The swivelling body of a welding robot, between base and shoulder. Datum: swivel axis and underside; x points to the shoulder.
- Below: output disc Ø171.9 × 12, flush with the underside, M10 threads at radius 76, at 54, 110, 146, 203, 236, 269, 302 and 335°.
- Swivel motor, shaft down: 94 mm out at 128°, flange 95 up, pilot Ø110, four M8 on Ø145. Its Ø76 pinion drives a Ø120 gear on the swivel axis, both 37 to 52 up, in grease.
- Cable tube Ø45 through the top.
- Zero gauges: Ø6 pin, down into the base, at x −112; 6 mm key on the reducer's side, 112 mm from the shoulder axis and 7° below −x.
- Cable clips: bracket on the deck, M5 at x −9, y −46 and at x −2, y −56; one M5 on the shoulder motor's side, at x 78, 136 up.
- Shoulder axis along y, at x 170, 202 up. Reducer on y −12: spigot Ø190 × 24, sixteen M8 on Ø206. Motor on y 40: pilot Ø110, four M8 on Ø145; shaft seal Ø62.
- Shoulder torque 1,960 N m peak. Stop blocks press with up to 59 kN on the reducer's side, 115 mm from the shoulder axis and 70° below x, and 40 kN at x 165 underneath.
- 1,500 a year.

Two drives at right angles and two stops meet in one body. A sand casting holds them all, and the seats are bored afterwards. I choose ductile iron because grey iron could crack under a 59 kN blow.

The shoulder cheek is 52 mm thick, as reducer and motor demand. The reducer's seat goes 28 mm in, which leaves 24 mm behind it. The motor's M8 threads are drilled less than 20 mm deep there, so they don't open into the grease.

The drum is a gear room of Ø126 under an 11 mm deck. Six M10 screws pass through the deck into the output disc. The motor's neck covers the other two places, so those screws go in through the pinion room and bear on its floor. A Ø24 column stands under each motor screw.

Both stop blocks sit in pockets, 6 and 8 mm deep, whose walls take the push. If the cheek's edge ran straight up from its foot, the outer lower corner of the shoulder stop's pocket would cut nearly 2 mm through it, and the wall that stops the arm's backward swing would thin out to nothing. So the edge stands 12 mm further out beside this pocket, which leaves 10 mm of iron round the corner. Ports for filling and venting grease are tapped M10 × 1.

The part in build123d (millimetres):

```python
"""Turret."""

import functools
import math
from types import SimpleNamespace as Sizes
from build123d import *

DECK_Z = 628
J2_Z = 830
J2_OUT = 170
X, Y, Z = Vector(1, 0, 0), Vector(0, 1, 0), Vector(0, 0, 1)
CUT = Mode.SUBTRACT


def polar(radius, degrees):
    return radius * math.cos(math.radians(degrees)), radius * math.sin(math.radians(degrees))


def ring(pcd, count, first=0):
    return [polar(pcd / 2, first + 360 * k / count) for k in range(count)]


def threes(pcd, step):
    """Three groups of three screws, between a cycloidal reducer's crankshafts."""
    return [polar(pcd / 2, group + k * step) for group in (60, 180, 300) for k in (-1, 0, 1)]


def grid(w, h, x=0, y=0):
    return [(x + a * w / 2, y + b * h / 2) for a, b in ((1, 1), (-1, 1), (-1, -1), (1, -1))]


def about(centre, points):
    return [(centre[0] + x, centre[1] + y) for x, y in points]


def oblong(w, h, r, x=0, y=0):
    """An outline is a list of circles (x, y, r), anticlockwise, with a band drawn round them."""
    return [(*p, r) for p in grid(w - 2 * r, h - 2 * r, x, y)]


def grown(outline, by):
    return [(x, y, r + by) for x, y, r in outline]


def moved(place, outline):
    return [(*tuple((place * Pos(x, y)).position)[:2], r) for x, y, r in outline]


def facing(way, origin=(0, 0, 0), x=None):
    return Plane(origin, x_dir=x or (Y if abs(way.X) > 0.9 else X), z_dir=way)


def Seat(at, *steps, lead=0.5):
    """A stepped bore: (diameter, depth) from the mouth inward, each with a lead-in chamfer."""
    return Sizes(kind="seat", at=at, steps=steps, lead=lead)


def Tapped(at, points, d, depth, through=False, pitch=None):
    return Sizes(kind="tap", at=at, points=points, d=d, depth=depth, through=through, pitch=pitch or PITCH[d])


def Drilled(at, points, d, depth):
    return Sizes(kind="drill", at=at, points=points, d=d, depth=depth)


def Reamed(at, points, d, depth, through=True):
    return Sizes(kind="ream", at=at, points=points, d=d, depth=depth, through=through)


def Spotted(at, points, d, height):
    """Spot faces or counterbores, with their floor on the plane."""
    return Sizes(kind="spot", at=at, points=points, d=d, height=height)


def Pocket(at, outline, height):
    """A pocket with its floor on the plane."""
    return Sizes(kind="pocket", at=at, outline=outline, height=height)


def Notch(at, radius, angle, wide, height):
    """A slot in a rim, from this radius outward."""
    return Pocket(at, [(*polar(radius + r, angle), wide / 2) for r in (wide / 2, 3 * wide)], height)


def Groove(at, bore):
    """A groove in a face for the O-ring of this bore."""
    return Sizes(kind="groove", at=at, bore=bore, d=bore + CORD.d)


PITCH = {3: 0.5, 4: 0.7, 5: 0.8, 6: 1, 8: 1.25, 10: 1.5, 12: 1.75, 14: 2, 16: 2}
CLEAR = {3: 3.4, 4: 4.5, 5: 5.5, 6: 6.6, 8: 9, 10: 11, 12: 13.5, 16: 18}
WIDE_PLAY = 0.14
DRAFT = 2
BLEND = 5
PLUG = Sizes(d=10, pitch=1, length=8, head=14, high=3, key=5, spot=16)  # DIN 908
CORD = Sizes(d=2, deep=1.6, wide=2.8)  # O-rings and their grooves
ZERO = {1: Sizes(d=6, r=112, angle=180, boss=10), 2: Sizes(d=6, r=112, angle=97), 3: Sizes(d=6, r=86, angle=146, boss=8),
        4: Sizes(d=4, z=43), 5: Sizes(d=4, r=51, angle=180), 6: Sizes(d=4, r=26, rim=37, angle=157.5)}
ZERO_AT = {j: polar(ZERO[j].r, ZERO[j].angle) for j in (1, 3, 5)}
FRAME_130 = dict(side=130, corner=166, flange=12, pilot=110, boss=5, pcd=145, m=8, shaft=22, key=6, key_long=32, brake=40, brake_d=108, encoder=35, cap=84, socket=(26, 20), stand=6, apart=18)
FRAME_60 = dict(side=60, corner=80, flange=7, pilot=50, boss=3, pcd=70, m=5, shaft=14, key=5, reach=30, key_long=16, tap=0, brake_d=58, cap=52, socket=None, stand=2, apart=8)
SERVO = {
    1: Sizes(**FRAME_130, stator=105, reach=55, tap=6, watts=1500, torque=6.0, hold=12, grams=8600),
    2: Sizes(**FRAME_130, stator=118, reach=55, tap=6, watts=2000, torque=7.7, hold=12, grams=10000),
    3: Sizes(side=80, corner=104, flange=8, pilot=70, boss=3, pcd=90, m=6, shaft=19, key=6, reach=35, tap=5, stator=108, brake=36, encoder=28, cap=72, socket=None, stand=2,
             apart=8, key_long=20, brake_d=76, watts=1000, torque=3.2, hold=4, grams=3900),
    4: Sizes(**FRAME_60, stator=82, brake=32, encoder=24, watts=400, torque=1.27, hold=1.5, grams=1750),
    5: Sizes(**FRAME_60, stator=60, brake=30, encoder=24, watts=200, torque=0.64, hold=1.5, grams=1300),
    6: Sizes(side=40, corner=53, flange=5, pilot=30, boss=2.5, pcd=46, m=4, shaft=8, key=3, reach=20, tap=3, stator=43, brake=25, encoder=28, cap=35, socket=None, stand=1,
             apart=6, key_long=10, brake_d=36, watts=100, torque=0.32, hold=0.35, grams=650),  # servos of this frame are sold with a 3 mm key
}
CYCLO = {
    1: Sizes(flange=184, thick=12, pcd=168, count=12, m=8, body=152, back=14, out=74, face=128, bolts=threes(104, 19), bolt=8, thread=18,
             cranks=92, hub=64, pinion=64, bore=45, ratio=57, rated=400, tilt=1600, grams=9500),
    2: Sizes(flange=222, thick=14, pcd=206, count=16, m=8, body=190, back=24, out=50, face=160, bolts=threes(128, 19), bolt=10, thread=16,
             cranks=86, hub=40, pinion=26, bore=0, ratio=121, rated=784, tilt=2150, grams=13100),
    3: Sizes(flange=145, thick=12, pcd=133, count=16, m=6, body=120, back=24, out=38, face=100, bolts=threes(80, 22), bolt=8, thread=15,
             cranks=54, hub=30, pinion=16, bore=0, ratio=81, rated=250, tilt=780, grams=4700),
}
INPUT_SEAL, SLEEVE_SEAL = {2: (40, 62, 7), 3: (30, 47, 7)}, (40, 62, 7)  # DIN 3760
GEAR_BEARING = Sizes(bore=45, d=68, wide=12)
J1_STOP = Sizes(size=(44, 32, 54), sunk=8, x=165, y=10, screws=[(-11, 0), (11, 0)], m=10, grip=37, tongue=None)
BUFFER_CORNER = 4
ANGLE = Sizes(thick=3, wide=24, foot=24, high=27, hole=19, screws=[(-6, -17), (6, -17)])


def foot_holes(place, piece=ANGLE):
    return [tuple((place * Pos(*p)).position)[:2] for p in piece.screws]


ANGLE_ON_DECK = Rot(0, 0, -57) * Pos(40, -15.5, 0)
GEARS = Sizes(module=2, wheel=58, pinion=36, wide=15, z=37, backlash=0.1, angle=128, sunk=3, drop=7, web=5, boss=76, bolts=ring(55, 6), hub=36, hub_top=52)
GEAR_CENTRES = GEARS.module * (GEARS.wheel + GEARS.pinion) / 2
TURRET = Sizes(
    rim=[(0, 0, 104), (166, 14, 32)], rim_high=16, drum=[(0, 0, 91), (150, 14, 24)], deck=67, lug=[(*polar(40, -62), 60), (*polar(116, -62), 7)],
    cheek=[(J2_OUT, J2_Z - DECK_Z, 122), (52, 30, 14), (176, 18, 16), (237, 85, 14)], near=-12, far=40, edge=5,  # the last circle keeps a wall round the J2 stop's pocket
    neck=124, neck_top=95, column=24, gear_room=126, gear_roof=56, pinion_room=84, pinion_floor=23.5,
    long_bolts=[polar(76, a) for a in (54, 203, 236, 269, 302, 335)], short_bolts=[polar(76, a) for a in (110, 146)])
J1_PLATE = Sizes(d=172, thick=12, sunk=2, bore=70)
SLEEVE = {1: Sizes(d=GEAR_BEARING.bore, journal=27, shank=41, tip=SLEEVE_SEAL[0], track=22, bore=35, collar=62, thick=3, spigot=15, length=174, screws=ring(55.5, 4, 78)),
          4: Sizes(d=26, tip=24.4, wall=2, fillet=1, collar=46, thick=2.5, length=82, screws=ring(37, 2))}
J2_STOP = Sizes(size=(52, 36, 46), sunk=6, r=115, angle=-70, step=2, low=31, screws=[(-12, -8), (12, -8)], m=12)
J2_STOP_PLACE = Rot(0, 0, J2_STOP.angle + 90) * Pos(0, -J2_STOP.r)
TURRET_UNDER, DECK = facing(-Z), facing(Z, (0, 0, TURRET.deck - 2))
J1_MOTOR_FACE = facing(Z, (*polar(GEAR_CENTRES, GEARS.angle), TURRET.neck_top), Vector(polar(1, GEARS.angle - 90)))
CHEEK_NEAR = facing(-Y, (J2_OUT, TURRET.near, J2_Z - DECK_Z))
CHEEK_FAR = facing(Y, (J2_OUT, TURRET.far, J2_Z - DECK_Z), -Z)
SLEEVE_RING = Groove(DECK, SLEEVE[1].d)
J1_FILL, J1_VENT = facing(-Y, (16, -85, 38)), polar(52, 220)
TURRET_CUTS = dict(
    gear_room=Seat(TURRET_UNDER, (J1_PLATE.d, J1_PLATE.thick), (TURRET.gear_room, TURRET.gear_roof), (SLEEVE[1].d, TURRET.deck + 1), lead=1),
    long_bolts=Drilled(TURRET_UNDER.offset(-J1_PLATE.thick), [(x, -y) for x, y in TURRET.long_bolts], CLEAR[10], TURRET.deck - J1_PLATE.thick),
    short_bolts=Drilled(TURRET_UNDER.offset(-J1_PLATE.thick), [(x, -y) for x, y in TURRET.short_bolts], CLEAR[10], TURRET.pinion_floor - J1_PLATE.thick),
    j1_stop_seat=Pocket(TURRET_UNDER.offset(-J1_STOP.sunk), grown(oblong(*J1_STOP.size[:2], BUFFER_CORNER, J1_STOP.x, -J1_STOP.y), WIDE_PLAY), J1_STOP.sunk),
    j1_stop=Tapped(TURRET_UNDER.offset(-J1_STOP.sunk), about((J1_STOP.x, -J1_STOP.y), J1_STOP.screws), J1_STOP.m, 21),
    j1_zero=Reamed(TURRET_UNDER, [ZERO_AT[1]], ZERO[1].d, TURRET.rim_high + 3),
    pinion_room=Seat(J1_MOTOR_FACE, (SERVO[1].pilot, 6), (TURRET.pinion_room, TURRET.neck_top - TURRET.pinion_floor)),
    j1_motor=Tapped(J1_MOTOR_FACE, ring(SERVO[1].pcd, 4, 45), 8, 16),
    motor_ring=Groove(J1_MOTOR_FACE, SERVO[1].pilot + 5), plate_ring=Groove(TURRET_UNDER.offset(-J1_PLATE.thick), TURRET.gear_room + 6),
    spots=Spotted(DECK, TURRET.long_bolts, 20, 3),
    collar=Spotted(DECK, [(0, 0)], SLEEVE[1].collar + 0.4, 3), sleeve=Tapped(DECK, SLEEVE[1].screws, 3, TURRET.deck - 2 - TURRET.gear_roof, True),
    sleeve_ring=Spotted(DECK.offset(-CORD.deep), [(0, 0)], SLEEVE_RING.d + CORD.wide, CORD.deep),
    angle_seat=Spotted(DECK, [tuple((ANGLE_ON_DECK * Pos(0, -13)).position)[:2]], 36, 3),
    angle=Tapped(TURRET_UNDER.offset(-TURRET.gear_roof), [(x, -y) for x, y in foot_holes(ANGLE_ON_DECK)], 5, TURRET.deck - TURRET.gear_roof, True),
    j2_seat=Seat(CHEEK_NEAR, (CYCLO[2].body, CYCLO[2].back + 4), (52, 36), lead=1),
    j2_case=Tapped(CHEEK_NEAR, ring(CYCLO[2].pcd, CYCLO[2].count), 8, 19),
    j2_stop_seat=Pocket(CHEEK_NEAR.offset(-J2_STOP.sunk), moved(J2_STOP_PLACE, oblong(J2_STOP.size[0] + WIDE_PLAY, 27, 3.2, 0, J2_STOP.screws[0][1])), J2_STOP.sunk),
    j2_stop=Tapped(CHEEK_NEAR.offset(-J2_STOP.sunk), foot_holes(J2_STOP_PLACE, J2_STOP), J2_STOP.m, 21),
    j2_zero=Notch(CHEEK_NEAR.offset(-12), ZERO[2].r, ZERO[2].angle + 90, ZERO[2].d, 12),
    j2_pilot=Seat(CHEEK_FAR, (SERVO[2].pilot, 6), (INPUT_SEAL[2][1], 17)),
    j2_motor=Tapped(CHEEK_FAR, ring(SERVO[2].pcd, 4, 45), 8, 16),
    j2_plugs=Tapped(CHEEK_FAR, ring(164, 2), PLUG.d, 24, True, PLUG.pitch),
    clip=Tapped(CHEEK_FAR, [(66, 92)], 5, 11),
    # Grease goes in from below until it shows at the vent in the deck, above the teeth
    vent_spot=Spotted(DECK, [J1_VENT], PLUG.spot, 3), vent=Tapped(DECK, [J1_VENT], PLUG.d, TURRET.deck - 2 - TURRET.gear_roof, True, PLUG.pitch),
    fill_spot=Spotted(J1_FILL, [(0, 0)], PLUG.spot, 8), fill=Tapped(J1_FILL, [(0, 0)], PLUG.d, 27, True, PLUG.pitch))


def tangents(outline):
    """For each circle of an outline: the straight from it to the next."""
    lines = []
    for (x0, y0, r0), (x1, y1, r1) in zip(outline, outline[1:] + outline[:1]):
        a = math.atan2(y1 - y0, x1 - x0) - math.acos((r0 - r1) / math.hypot(x1 - x0, y1 - y0))
        lines.append((Vector(x0 + r0 * math.cos(a), y0 + r0 * math.sin(a)), Vector(x1 + r1 * math.cos(a), y1 + r1 * math.sin(a))))
    return lines


def band(outline):
    """The sketch of an outline."""
    if len(outline) == 1:
        return Face(Wire.make_circle(outline[0][2], Plane(origin=(*outline[0][:2], 0))))
    lines = tangents(outline)
    return Face(Wire([e for (a, b), (c, _) in zip(lines, lines[1:] + lines[:1]) for e in (Edge.make_line(a, b), Edge.make_tangent_arc(b, b - a, c))]))


def polygon(points):
    return Face(Wire.make_polygon([Vector(*p) for p in points]))


def pad(outline, z0, z1, at=Plane.XY, draft=0, mode=Mode.ADD):
    """An outline drawn from z0 to z1, narrowing on the way by the draft."""
    first = at.offset(z0) * band(outline)
    if not draft:
        return extrude(first, z1 - z0, dir=at.z_dir, mode=mode)
    return loft([first, at.offset(z1) * band(grown(outline, -abs(z1 - z0) * math.tan(math.radians(draft))))], ruled=True, mode=mode)


def rounds(points, d, z0, z1, at=Plane.XY, mode=Mode.ADD):
    return extrude([at.offset(z0) * band([(x, y, d / 2)]) for x, y in points], z1 - z0, dir=at.z_dir, mode=mode)


def turn(profile, at=Plane.XY, mode=Mode.ADD):
    """A profile of (diameter, z) revolved about the plane's normal."""
    return revolve(at * polygon([(d / 2, 0, z) for d, z in profile]), Axis(at.origin, at.z_dir), mode=mode)


def tube(bore, d, z0, z1):
    return [(bore, z0), (d, z0), (d, z1), (bore, z1)]


def drilled_depth(holes):
    """A blind thread is drilled three pitches deeper, a blind reamed hole 2.5."""
    return holes.depth + (3 * holes.pitch if holes.kind == "tap" else 2.5)


def drilled_size(holes):
    return holes.d - holes.pitch if holes.kind == "tap" else round(holes.d) - (0.1 if holes.d < 8 else 0.2)


def machine(cuts):
    for cut in cuts.values():
        if cut.kind == "seat":
            profile, top = [(0, 0)], 0
            for d, depth in cut.steps:
                profile += [(d + 2 * cut.lead, -top), (d, -top - cut.lead), (d, -depth)]
                top = depth
            turn(profile + [(0, -top)], cut.at, CUT)
        elif cut.kind == "pocket":
            pad(cut.outline, 0, cut.height, cut.at, mode=CUT)
        elif cut.kind == "groove":
            turn(tube(cut.d - CORD.wide, cut.d + CORD.wide, -CORD.deep, 0), cut.at, CUT)
        elif cut.kind == "spot":
            rounds(cut.points, cut.d, 0, cut.height, cut.at, CUT)
        else:
            rounds(cut.points, cut.d, -cut.depth, 0, cut.at, CUT)
            if cut.kind in ("tap", "ream") and not cut.through:
                rounds(cut.points, drilled_size(cut), -drilled_depth(cut), -cut.depth, cut.at, CUT)


@functools.cache
def turret_skin():
    x, y, _ = J1_MOTOR_FACE.origin
    with BuildPart() as cheek:
        pad(TURRET.cheek, -TURRET.far, -TURRET.near, Plane.XZ)
        fillet(cheek.faces().filter_by(Plane.XZ).edges(), TURRET.edge)
    with BuildPart() as rim:
        pad(TURRET.drum, 0, 2 * TURRET.rim_high, draft=DRAFT)
        pad(TURRET.rim, 0, TURRET.rim_high, draft=2 * DRAFT)
        fillet(rim.edges(Select.NEW), BLEND)
    with BuildPart() as skin:
        pad(TURRET.drum, 0, TURRET.deck, draft=DRAFT)
        fillet(skin.edges().group_by(Axis.Z)[-1], 3)
        add(cheek.part)
        fillet(skin.edges(Select.NEW), 3)
        add(rim.part)
        pad([(x, y, TURRET.neck / 2)], TURRET.neck_top, 0, draft=-1.5)
        for lug in (TURRET.lug, [(*polar(80, ZERO[1].angle), 2 * ZERO[1].boss), (*ZERO_AT[1], ZERO[1].boss)]):
            pad(lug, 0, TURRET.rim_high + 3, draft=2 * DRAFT)
        for a in range(45, 360, 90):  # a column under each screw of the motor
            pad([(*polar(r, a), TURRET.column / 2) for r in (50, SERVO[1].pcd / 2)], 0, -TURRET.neck_top, J1_MOTOR_FACE, -1.5)
    return skin.part


with BuildPart() as turret:
    add(turret_skin())
    machine(TURRET_CUTS)

result = turret.part
```
